Lights on a toy quadcopter's circuit board have to be seen from the side, below the arms, so that the pilot can tell front from rear in a dim room. Taking the flat seat inside the arm as zero, the lamp's face is 1.7 mm above it, and below it a 2.4 mm hole runs 1.36 mm down through the shell to the outside; the seat is 3.2 mm across. The part carries no load beyond its own weight and the knocks of landing on feet that reach 14.4 mm below the seat, but it must stay put when the shell is turned over, and 400,000 are needed a year.

Clear polystyrene carries the light and moulds cheaply in a small round shape. The head, 3.2 mm across and 1.5 mm high, rests on the seat and ends 0.2 mm short of the lamp, so it takes in the light from close by without touching the lamp.

Below the head a 1.4 mm land of 2.44 mm diameter presses into the 2.4 mm hole and holds the part without glue. The stem then narrows to 2.2 mm, which lets it start easily, and ends in a dome 3.8 mm below the seat. About 2.4 mm of it shows outside, well above the floor.

A clear tip would throw the light straight down. The mould is spark-eroded there, and the frosted surface scatters it sideways. The gate sits on the head's rim, out of sight.

CAD program (build123d, mm):

```python
"""Light pipe. From under its head, which lies 0.2 below an LED. Its frosted tip stands out of the belly and glows to every side"""

import math
from build123d import *

DRAFT = 1.5
LIGHT_HOLE_D = 2.4
PIPE_HEAD = (3.2, 1.5)  # diameter, height
PIPE_STEM = 3.8
PIPE_LAND = 1.4
PIPE_GRIP = 0.04


def lean(height, angle=DRAFT):
    return height * math.tan(math.radians(angle))


(head_d, head_h), land, tip = PIPE_HEAD, (LIGHT_HOLE_D + PIPE_GRIP) / 2, LIGHT_HOLE_D / 2 - 0.1
with BuildPart() as pipe:
    with BuildSketch(Plane.XZ):
        with BuildLine():
            dome = TangentArc((0, -PIPE_STEM), (tip, tip - PIPE_STEM), tangent=(1, 0))
            Polyline(dome @ 1, (land, -PIPE_LAND), (land, 0), (head_d / 2, 0), (head_d / 2 - lean(head_h), head_h), (0, head_h), dome @ 0)
        make_face()
    revolve(axis=Axis.Z)

result = pipe.part
```
